- Insulates the back of a chamber at up to 180 °C from an electronics compartment.
- Positions in mm: right of the centreline, seen from the front / above the ground.
- Fits between deck (106) and top panel (904), and between side panels 618 apart.
- Depth: 45 mm from chamber to partition, less 6 mm for a heater.
- Passing straight through:
  - 6 mm tubes, probes and rod at -125/610, -95/650, -105/245, 95/620, 95/680, 130/550, 205/700, and a 6 mm shaft at 0/735; the tubes' grommets are 12 mm across on this side
  - 16 mm lamp at 0/213
  - 37 mm port sleeve at -195/780
  - heater leads at -150/260, gathered from several sides into a grommet 22 mm across
  - two upright channels, 28 × 360, centred at ±184/485; an earth stud on the left one reaches -209/485, its wire leading down
- The chamber's back is 490 × 665.
- 6,000 a year, stacked three deep.

Many things cross this layer, and all of them run straight from front to back. One outline therefore suits every ply, and one steel-rule die cuts all three. The material is melamine foam, which stands the chamber's heat.

Each ply is 12 mm thick. Three make 36 mm of the 39 mm that the heater leaves. At 0.045 W/mK the chamber's back then loses about 0.045 × 155 × 0.326 / 0.036 = 63 W at 180 °C.

The ply is 614 × 798 mm: full height between deck and top panel, so that no air passes above or below, and 2 mm short at each side so that it goes in easily.

Holes stay close to what they pass. Those for tubes and shaft are 12 mm, the size of the grommets there. The lamp has 22 mm and the port sleeve 38 mm. The heater leads also get 38 mm, because they turn into the hole from several sides. The channels' slots are 29 × 361 mm, and the left one is widened beside the earth stud for its nut and wire.

The part in build123d (millimetres):

```python
"""Back foam."""

from build123d import *

WIDTH = 620
HEIGHT = 905
SHEET = 1
SIDE = WIDTH / 2
INNER = SIDE - SHEET
DECK_Z = 105
MOUNT_L = 360
CHANNEL_X = 184
CHANNEL_Z = 485
CHANNEL_W = 28
CHANNELS = [(s * CHANNEL_X, CHANNEL_Z) for s in (-1, 1)]
PORT = (-195, 780)
FAN, GAS, OUTLET, ROD, LAMP, LEADS = (0, 735), (130, 550), (205, 700), (-105, 245), (0, 213), (-150, 260)
PROBES = [(-95, 650), (-125, 610)]
SENSOR = (95, 650)
SAMPLE_PITCH = 60
SAMPLES = [(SENSOR[0], SENSOR[1] + s * SAMPLE_PITCH / 2) for s in (-1, 1)]
TUBES = [*PROBES, GAS, OUTLET, ROD, *SAMPLES]
PLY = 12
FOAM_LOW = DECK_Z + SHEET
FOAM_HIGH = HEIGHT - SHEET
FOAM_Z = (FOAM_LOW + FOAM_HIGH) / 2
FOAM_H = FOAM_HIGH - FOAM_LOW
WAYS = {"+X": (1, 0, 0), "-X": (-1, 0, 0), "+Y": (0, 1, 0), "-Y": (0, -1, 0), "+Z": (0, 0, 1), "-Z": (0, 0, -1)}
ACROSS = {"+X": "+Y", "-X": "-Y", "+Y": "-X", "-Y": "+X", "+Z": "+X", "-Z": "+X"}
ON, UNDER = (Align.CENTER, Align.CENTER, Align.MIN), (Align.CENTER, Align.CENTER, Align.MAX)
CUT = Mode.SUBTRACT


def spot(way, level, place=(0, 0)):
    """A place on a face that looks that way; level is the face's own coordinate, place the other two."""
    origin = list(place)
    origin.insert("XYZ".index(way[1]), level)
    return Location(Plane(tuple(origin), WAYS[ACROSS[way]], WAYS[way]))


def spots(way, level, places):
    return [spot(way, level, place) for place in places]


def holes(where, d, depth=3):
    with Locations(*where):
        Cylinder(d / 2, depth, align=UNDER, mode=CUT)


def window(where, w, h, depth=3):
    with Locations(where):
        Box(w, h, depth, align=UNDER, mode=CUT)


with BuildPart() as foam:
    with Locations((0, FOAM_Z)):
        Box(2 * INNER - 4, FOAM_H, PLY, align=ON)
    for places, d in ((TUBES + [FAN], 12), ([LAMP], 22), ([PORT, LEADS], 38)):
        holes(spots("+Z", PLY, places), d, PLY)
    with Locations(*CHANNELS):
        Box(CHANNEL_W + 1, MOUNT_L + 1, PLY, align=ON, mode=CUT)
    window(Pos(-CHANNEL_X - 20, CHANNEL_Z - 25, PLY), 20, 70, PLY)  # room for the earth stud and its wire

result = foam.part
```
